A small loudspeaker sits face down in a round seat inside a toy guitar's back and must be held there without a rattle, also after a drop. Taking the speaker's axis and its seat as datum, the speaker is 28 mm across, and its magnet, 13.5 mm across, ends 5 mm up. A foam pad on the magnet, 12 mm across and 2 mm thick, should be squeezed by 0.6 mm. Two bosses, 5.5 mm across and bored for 2.6 mm tapping screws with 4.9 mm heads, stand 20.5 mm to either side with their tops 6.4 mm above the seat. There is ample room above. The firm needs 100,000 of these holders a year.

The boss tops already lie at the height of the squeezed pad: 5 + 2 - 0.6 = 6.4 mm. A piece with a flat underside therefore sets the squeeze by itself, with nothing to adjust.

I make it a bar with a 16 mm disc in the middle, which covers the whole 12 mm pad. It is injection moulded ABS, 1.6 mm thick and 7 mm wide at the arms. A flat bar that thin would bow between screws 41 mm apart and ease the pad, so a rib 1.1 mm thick and 2 mm high runs along it. That makes the arms nearly four times as stiff for little plastic.

A ring and a cross rib stiffen the disc. The long rib stops 16.5 mm from the centre, which leaves the screw heads free. Everything rises from one side, so the mould opens with a straight pull.

The model, in OpenSCAD:

```openscad
// Speaker clamp. z = 0 is its flat underside, 6.4 mm above the speaker's seat;
// the ribs point away from the speaker.

$fn = 96;

THIN = 1.6;
RIB = 1.1;
RIB_DRAFT = 0.6;  // degrees
CLEAR = 2.8;
CLAMP_D = 16;
CLAMP_SPAN = 41;

eps = 0.01;

// A drafted rib, w by l at its tip.
module block(w, l, root, tip) {
    grow = 2 * (tip - root) * tan(RIB_DRAFT);
    translate([0, 0, root])
        linear_extrude(tip - root, scale = [w / (w + grow), l / (l + grow)])
            square([w + grow, l + grow], center = true);
}

// A round wall, drafted outside and straight inside, d across at its tip.
module ring(d, root, tip) {
    inner = d / 2 - RIB;
    rotate_extrude()
        polygon([
            [inner, root],
            [d / 2 + (tip - root) * tan(RIB_DRAFT), root],
            [d / 2, tip],
            [inner, tip],
        ]);
}

// A flat bar with round ends, length overall.
module slot(length, d, h) {
    linear_extrude(h)
        hull()
            for (side = [-1, 1])
                translate([side * (length - d) / 2, 0])
                    circle(d = d);
}

module clamp() {
    difference() {
        union() {
            cylinder(d = CLAMP_D, h = THIN);
            slot(CLAMP_SPAN + 7, 7, THIN);
            ring(CLAMP_D - 1, THIN, THIN + 2);
            block(CLAMP_SPAN - 8, RIB, THIN, THIN + 2);
            block(RIB, CLAMP_D - 2, THIN, THIN + 2);
        }
        for (side = [-1, 1])
            translate([side * CLAMP_SPAN / 2, 0, -eps])
                cylinder(d = CLEAR, h = THIN + 2 * eps);
    }
}

clamp();
```
